- Clamps a basin tap from below.
- Datum: the axis of the basin's 35 mm hole, x to the front. The flat land under the basin is 65 mm square.
- An M8 stud hangs down 11 mm behind the axis. Its nut, 13 across flats, presses on the plate.
- Two hoses, 10 mm across, hang at x = 6 and y = ±7.5. They are connected before the plate goes on, and their end nuts are 25 mm across.
- A 2 mm rubber sheet of the plate's own outline lies between plate and basin.
- The stud pulls with up to 1.1 kN when someone pushes the tap's lever.
- Damp cupboard, out of sight, fitted by feel.
- Yearly need: 50,000.

The plate has to go round hoses that already hang there, so it is open at the front: a 54 mm disc with a gap 30 wide. It slides in sideways below the stud's end and then up the stud. The gap starts 0.5 behind the axis and clears the hoses by 1.5 mm at its rear edge and 2.5 at the sides.

The stud pulls inside the basin's hole, so the plate bridges it. On the stud's line the hole is 27 wide: 1100 × 27 / 4 = 7400 Nmm. Beside the 9 mm stud hole 17.5 mm of width remains. At 4 thick that gives 7400 / (17.5 × 4² / 6) = 160 MPa, safe in S355. At 2 thick it would be over 600, and the plate would bend.

At this volume it is pierced and blanked in one stroke. The narrowest web, 6 mm between hole and gap, suits 4 mm sheet. Corners are round. Tumbling takes off the burrs, and 12 µm of zinc keeps off rust.

CAD program (OpenSCAD, mm):

```openscad
// Horseshoe plate.

$fn = 96;

STUD_X = -11;
SHOE_D = 54;
SHOE_GAP = 30;
SHOE_X = -0.5;
SHOE_HOLE = 9;
SHOE_T = 4;
thickness = SHOE_T;

module gap() {
    translate([SHOE_X, -SHOE_GAP / 2])
        offset(r = 7) offset(delta = -7)
            square([SHOE_D, SHOE_GAP]);
}

module shoe() {
    linear_extrude(height = thickness)
        difference() {
            // rounded tips
            offset(r = 2) offset(delta = -2)
                difference() {
                    circle(d = SHOE_D);
                    gap();
                }
            translate([STUD_X, 0])
                circle(d = SHOE_HOLE);
        }
}

shoe();
```
